Needed 1,500 times a year, this part holds the outer rings of a thrust bearing pair in an aluminium block and closes the bore against drips and fingers. Measured outwards from the outer ring's face, which is a ring of 13.4 mm inside and 17 mm outside diameter, the block's outer face lies at 11 mm and nothing may stand proud of it; the bore is 17 mm at the bearing and may be opened to 20 mm from 3 mm outwards, while a turning lock nut 11.6 mm across its corners and the shaft's end reach out to 8 mm. It carries up to 220 N when the pump draws back, an estimated 630 N at a stall, and must come out for a bearing change.

A threaded cup does both jobs: it clamps the ring and covers the nut. It is turned from 6061 and anodised.

The nose is 16.6 mm outside and 14 mm inside, so it bears on the outer ring alone and clears the bore. Its section is 62 mm², which makes 630 / 62 = 10 MPa at a stall. The 14 mm bore leaves 1.2 mm round the lock nut's corners. It is 8.7 mm deep, 0.7 mm beyond the shaft's end.

Behind the nose comes an M19 × 1 thread, 6.5 mm long. The fine pitch fits the little room there is. The part is 10.9 mm long and so ends 0.1 mm below the block's face.

A closed floor of 2.2 mm keeps drips out. Two blind holes, 2.5 mm across and 1.5 mm deep, take a pin spanner without piercing it.

The part in build123d (millimetres):

```python
"""Bearing retainer. Its nose meets the outer ring's face at z = 0, and outwards is -z."""

from build123d import *

UP = (Align.CENTER, Align.CENTER, Align.MIN)
DOWN = (Align.CENTER, Align.CENTER, Align.MAX)
RETAINER_D = 19
RETAINER_L = 10.9
RETAINER_THREAD_L = 6.5
RETAINER_NOSE_D, RETAINER_BORE, RETAINER_FLOOR = 16.6, 14, 2.2
SPANNER_D, SPANNER_R, SPANNER_DEPTH = 2.5, 4.5, 1.5


def turned(*profile):
    """The half section of a round piece, from (radius, z) corners."""
    with BuildSketch(Plane.XZ) as section:
        Polygon(*profile, align=None)
    return section.sketch


def retainer_profile():
    nose, crest, step = RETAINER_NOSE_D / 2, RETAINER_D / 2, RETAINER_L - RETAINER_THREAD_L
    return [(nose - 0.2, 0), (nose, -0.2), (nose, -step), (crest - 0.7, -step), (crest, -step - 0.7), (crest, -RETAINER_L)]


with BuildPart() as retainer:
    revolve(turned((0, 0), *retainer_profile(), (0, -RETAINER_L)), Axis.Z)
    Cylinder(RETAINER_BORE / 2, RETAINER_L - RETAINER_FLOOR, align=DOWN, mode=Mode.SUBTRACT)
    with Locations((0, 0, -RETAINER_L)), PolarLocations(SPANNER_R, 2):
        Cylinder(SPANNER_D / 2, SPANNER_DEPTH, align=UP, mode=Mode.SUBTRACT)

result = retainer.part
```
